One person lifts the front of a wheeled heater by this part and then pulls or pushes it along.

Datum: the floor, and the front face of the cage's front hoop.

- Hoop: upright tubes of 32 mm diameter, 690 mm apart between centres, straight from 693 to 1,115 mm above the floor.
- Fixing: M6 bolts running fore and aft through the hoop, at heights of 957 and 1,096 mm on each side.
- Lift: 390 N with a full tank. Design for a 600 N jerk upward at the middle.
- Hot-air outlet: reaches 167 mm ahead of the hoop's face, and up to 1,077 mm height. Hands and bar must stay clear of it.
- Overall height limit: 1,350 mm.
- Knocks, dust and damp.
- 3,000 a year.

Two uprights and a crossbar in one bent tube need no welds, so I bend S235 tube of 32 × 1.5 mm and powder coat it. The uprights lie against the front of the hoop, with two 6.6 mm holes each.

The bar has to pass in front of the outlet. Its centre is 212 mm ahead of the uprights, which leaves 45 mm between outlet and bar, and it is 1,205 mm high, with its underside 112 mm above the outlet.

At 600 N the crossbar, taken as free at its ends, bends to 600 × 690/4/1,047 = 99 MPa. Each upright takes 300 × 212 = 64 N·m. At the upper bolt hole, where 759 mm³ of section modulus remain, that is 84 MPa. Yield is 235 MPa. The bolts are 139 mm apart, so this moment loads them with about 460 N each.

All bends have an 80 mm radius. The short forward arms keep 52 mm straight between bends for the clamp.

CAD program (FreeCAD, mm):

```python
"""Handle.

z is the height above the floor. x = 0 is the uprights' centre line, 16 mm ahead
of the hoop's front face, and -x points forward.
"""

import FreeCAD as App
import Part
from FreeCAD import Vector

BOLT_HOLE = 6.6
TUBE_D = 32
HOOP_Y = 345
CAGE_Z = 1205
HANDLE_REACH, HANDLE_Z, HANDLE_BOLT_Z = 212, 910, (957, 1096)
HANDLE_R = 80  # leaves a straight between the bends for the clamp
TUBE_WALL = 1.5


def tube(points, radius, d=TUBE_D, wall=TUBE_WALL):
    """Round tube from points[0] upwards, with a right-angle bend at each corner."""
    corners = [Vector(*p) for p in points]
    edges = []
    start = corners[0]
    for before, corner, after in zip(corners, corners[1:], corners[2:]):
        along = (corner - before).normalize()
        onward = (after - corner).normalize()
        bend_start = corner - along * radius
        bend_end = corner + onward * radius
        centre = bend_start + onward * radius
        bend_middle = centre + (corner - centre).normalize() * radius
        edges.append(Part.LineSegment(start, bend_start).toShape())
        edges.append(Part.Arc(bend_start, bend_middle, bend_end).toShape())
        start = bend_end
    edges.append(Part.LineSegment(start, corners[-1]).toShape())
    path = Part.Wire(edges)

    def sweep(r):
        profile = Part.Wire(Part.makeCircle(r, corners[0]))
        return path.makePipeShell([profile], True, False, 1)

    return sweep(d / 2).cut(sweep(d / 2 - wall))


def mirrored(half):
    return half + [(x, -y, z) for x, y, z in reversed(half)]


HANDLE_HOLES = [(s * HOOP_Y, z) for s in (-1, 1) for z in HANDLE_BOLT_Z]
HANDLE_PATH = mirrored([(0, -HOOP_Y, HANDLE_Z), (0, -HOOP_Y, CAGE_Z), (-HANDLE_REACH, -HOOP_Y, CAGE_Z)])

bolt_holes = Part.makeCompound([
    Part.makeCylinder(BOLT_HOLE / 2, TUBE_D + 4, Vector(-(TUBE_D + 4) / 2, y, z), Vector(1, 0, 0))
    for y, z in HANDLE_HOLES
])

handle = tube(HANDLE_PATH, HANDLE_R).cut(bolt_holes)

result = handle
Part.show(result)
```
